The joint shaft of a balancing machine must change its length by 15 mm each way, then be locked; this half holds a joint cross at one end and guides the sliding half at the other. From the joint's centre, the sliding half's hexagon, 21.9 mm across flats, has its tip at 92 mm in mid-position and a 44 mm shank behind it at 162 mm; a slot in one flat, 8.2 mm wide, 38 mm long and with its floor 8 mm from the axis, is centred at 125 mm and square to the cups of both halves. The cross, 43 mm over bare journals, runs in cups 18 mm across and 8.5 mm long, pressed in to 47 mm over their ends, and the opposite fork swings 15 degrees; the load is 67 N m at up to 1,098 r/min, and the yearly need is 30.

Length and grip pull against each other here: the socket must hold the hexagon when drawn out, yet not strike the other shank when pushed in. It therefore ends 147 mm from the joint's centre, where that shank arrives after 15 mm of travel. Drawn out by 15 mm, the hexagon still has 40 mm of engagement.

The part is turned from C45 bar, and its fork is milled. The hexagon, 22 mm across flats and 60 mm long, is broached. Beyond it a 26 mm bore runs on into the fork: it clears the hexagon's 25.4 mm corners, so the broach passes through and the slide's tip has room.

The shank of 44 mm leaves 11 mm of wall over a flat, enough to sink a 12 mm M8 set screw that stands in the slot. Its hole is square to the cup bores, so both forks stay in line and the two joints even out each other's speed when they bend equally.

The part in build123d (millimetres):

```python
"""Socket yoke."""

from build123d import *

X = (1, 0, 0)
Y = (0, 1, 0)
Z = (0, 0, 1)
NX = (-1, 0, 0)
CUT = Mode.SUBTRACT
JOINT_FLANGE = 90
YOKE_D = 58
YOKE_GAP = 35
YOKE_EAR = 26
YOKE_THROAT, YOKE_FILLET, YOKE_SHOULDER, YOKE_SHANK = 18, 4, 28, 44
CUP = (10, 18, 8.5)
CUP_R, CUP_GROOVE = 23.5, (19, 1.1)  # outer face of a cup, groove to DIN 472
SLIDE_AF = 22
SOCKET_HEX = 60
SOCKET_L = 147
SLIDE_LOCK = 125


def on(at, way=Z, x_dir=None):
    """A place whose z points along way."""
    return Plane(origin=at, z_dir=way, x_dir=x_dir or (Y if way in (X, NX) else X)).location


def boss(points, way, d, length, mode=Mode.ADD):
    with Locations(*[on(p, way) for p in points]):
        Cylinder(d / 2, length, align=(Align.CENTER, Align.CENTER, Align.MIN), mode=mode)


def drill(points, way, d, depth):
    boss(points, way, d, depth, CUT)


def turned(profile, mode=Mode.ADD, corner=chamfer):
    """Revolves a closed profile of (diameter, z) about z; a third size breaks that corner."""
    with BuildSketch(Plane.XZ) as half:
        with BuildLine():
            Polyline([(p[0] / 2, p[1]) for p in profile], close=True)
        make_face()
        for d, z, size in (p for p in profile if len(p) == 3 and p[2]):
            corner(half.vertices().sort_by_distance((d / 2, z, 0))[0], size)
    revolve(half.sketch, Axis.Z, mode=mode)


def stepped(start, steps, lead=0.0, mode=Mode.ADD, edge=0.0):
    """A shaft or bore along z from (diameter, end) steps, with a lead-in at both ends and a chamfer on each shoulder's edge."""
    rim = [(steps[0][0], start, lead)]
    for (d, z), (following, _) in zip(steps, steps[1:]):
        rim += [(d, z, edge * (d > following + 3 * edge)), (following, z, edge * (following > d + 3 * edge))]
    turned([(0, start), *rim, (*steps[-1], lead), (0, steps[-1][1])], mode)


def prism(plane, points, length, mode=Mode.ADD, taper=0):
    """Extrudes an outline of (u, v) or (u, v, corner radius) along the plane's normal."""
    with BuildSketch(plane) as outline:
        with BuildLine():
            Polyline([p[:2] for p in points], close=True)
        make_face()
        for u, v, radius in (p for p in points if len(p) == 3):
            fillet(outline.vertices().sort_by_distance((u, v, 0))[0], radius)
    extrude(outline.sketch, length, dir=plane.z_dir, taper=taper, mode=mode)


def hexagon(af, z, height, mode=Mode.ADD):
    with BuildSketch(Plane.XY.offset(z)) as outline:
        RegularPolygon(af / 2, 6, major_radius=False)
    extrude(outline.sketch, height, mode=mode)


def symmetric(half):
    return half + [(-p[0], *p[1:]) for p in half[::-1] if p[0]]


def ear_outline(start):
    ear = YOKE_EAR / 2
    return symmetric([(JOINT_FLANGE, start), (JOINT_FLANGE, -YOKE_SHOULDER), (YOKE_D / 2, -YOKE_SHOULDER, 11), (ear, -16, 11), (ear, ear, ear - 0.5)])


def yoke(start, steps):
    """A fork about the joint's centre, ears along x, on a shank that runs back along -z."""
    stepped(start, [*steps, (YOKE_D, YOKE_EAR / 2)], 0.5, edge=0.5)
    prism(Plane.YZ.offset(-JOINT_FLANGE), ear_outline(start), 2 * JOINT_FLANGE, Mode.INTERSECT)
    prism(Plane.XZ.offset(-YOKE_D), symmetric([(YOKE_GAP / 2, -YOKE_THROAT, YOKE_FILLET), (YOKE_GAP / 2, YOKE_EAR / 2)]), 2 * YOKE_D, CUT)
    drill([(-YOKE_D, 0, 0)], X, CUP[1], 2 * YOKE_D)
    for way in (X, NX):
        drill([(way[0] * CUP_R, 0, 0)], way, *CUP_GROOVE)


with BuildPart() as part:
    yoke(-SOCKET_L, [(YOKE_SHANK, -45)])
    hexagon(SLIDE_AF, -SOCKET_L, SOCKET_HEX, CUT)
    drill([(0, 0, SOCKET_HEX - SOCKET_L)], Z, SLIDE_AF + 4, SOCKET_L)  # clears the broach
    drill([(0, 0, -SLIDE_LOCK)], Y, 8, YOKE_D)

result = part.part
```
